- This part closes one end of a vacuum bottle and carries a bellows and a stem guide. Air fills the bellows.
- Datum: the seat on a Kovar ring with a 60 mm hole, flat to 67.7 mm across.
- Vacuum side: a field shield with a 44 mm hole seats 1 mm in. The bellows' end, 31 mm in the bore, seats 5.5 mm in.
- Air side, 2.5 mm out: the guide's flange, 46 mm across. Its sleeve, 24.75 mm across, passes through to the inside of the bellows.
- On a 36 mm circle the flange has three pegs, 3.8 mm across and 2.5 mm long, with three M3 screws midway between them. The screws reach 4.2 mm past the flange.
- Loads: air at 0.1 MPa, up to 81 N from the bellows, and a hand's twist on the pegs.
- Brazed near 900 °C. No leak is allowed.
- Yearly need: 12,000.

The screws are the difficulty: they need thread, but no hole may reach the vacuum. The holes are drilled 6 mm deep and tapped 5 mm, and the drill's point adds 0.5 mm. Under them I leave the metal 8 mm thick, made up of a 2.5 mm plate, a 1 mm spigot and a 4.5 mm hub. That keeps 1.5 mm of solid steel below each point. Plate and spigot alone, at 3.5 mm, would be pierced.

The same steps locate the stack. The 59.5 mm spigot centres the Kovar ring and allows for the steel's greater growth at heat. The 43.8 mm hub takes the field shield, and a 30.8 mm neck, 1.5 mm high, takes the bellows.

I turn the plate from 304L, then drill and tap it in one milling set-up. The peg holes are 4 mm across and 3 mm deep. The 25 mm bore has a 0.6 mm chamfer that clears the fillet under the guide's flange.

CAD program (OpenSCAD, mm):

```openscad
// Moving plate.

$fn = 96;

SHEET_PLAY = 0.2;  // taken off each spigot in a pierced or formed hole
HOT_PLAY = 0.5;  // taken off a stainless spigot in a Kovar ring, which it outgrows by 0.4 at brazing heat
EDGE = 0.4;  // broken edges
DRILL_POINT = 140;
SEAL_RING_HOLE = 60;
END_SHIELD_HOLE = 44;
PLATE_T = 2.5;
RIM_T = 1.3;
MOVING_RIM_D = 64;
MOVING_FACE_D = 58;
SPIGOT_H = 1;  // centres the seal ring
MOVING_HUB_H = 4.5;
NECK_H = 1.5;  // takes the bellows' cuff
BELLOWS_BORE = 31;
GUIDE_D = 25;
GUIDE_R = 0.6;
PEG_D = 4;
PEG_DRILLED = 3;
SCREWS = 3;
SCREW_CIRCLE = 36;
SCREW_D = 3;
SCREW_CORE = 2.5;
SCREW_TAPPED = 5;
SCREW_DRILLED = 6;
eps = 0.01;

function point_h(d) = d / 2 / tan(DRILL_POINT / 2);

// A blind hole down from z = 0, ending in the drill's point.
module tapped_hole(d, tapped, core, drilled) {
    rotate_extrude()
        polygon([
            [0, eps],
            [0, -drilled - point_h(core)],
            [core / 2, -drilled],
            [core / 2, -tapped],
            [d / 2, -tapped],
            [d / 2, eps]
        ]);
}

// The seal ring's seat is z = 0, the vacuum is below it.
module end_plate(face_d, rim_d, hub_h, bore, sink) {
    spigot_r = (SEAL_RING_HOLE - HOT_PLAY) / 2;
    hub_r = (END_SHIELD_HOLE - SHEET_PLAY) / 2;
    neck_r = (BELLOWS_BORE - SHEET_PLAY) / 2;
    hub_z = -SPIGOT_H - hub_h;
    neck_z = hub_z - NECK_H;

    rotate_extrude()
        polygon([
            [bore / 2, neck_z],
            [neck_r, neck_z],
            [neck_r, hub_z],
            [hub_r, hub_z],
            [hub_r, -SPIGOT_H],
            [spigot_r, -SPIGOT_H],
            [spigot_r, 0],
            [rim_d / 2, 0],
            [rim_d / 2, RIM_T],
            [face_d / 2, RIM_T],
            [face_d / 2, PLATE_T - EDGE],
            [face_d / 2 - EDGE, PLATE_T],
            [bore / 2 + sink, PLATE_T],
            [bore / 2, PLATE_T - sink]
        ]);
}

difference() {
    end_plate(MOVING_FACE_D, MOVING_RIM_D, MOVING_HUB_H, GUIDE_D, GUIDE_R);

    for (i = [0 : SCREWS - 1]) {
        rotate([0, 0, (i + 0.5) * 360 / SCREWS])
            translate([SCREW_CIRCLE / 2, 0, PLATE_T])
                tapped_hole(SCREW_D, SCREW_TAPPED, SCREW_CORE, SCREW_DRILLED);

        rotate([0, 0, i * 360 / SCREWS])
            translate([SCREW_CIRCLE / 2, 0, PLATE_T - PEG_DRILLED])
                cylinder(d = PEG_D, h = PEG_DRILLED + eps);
    }
}
```
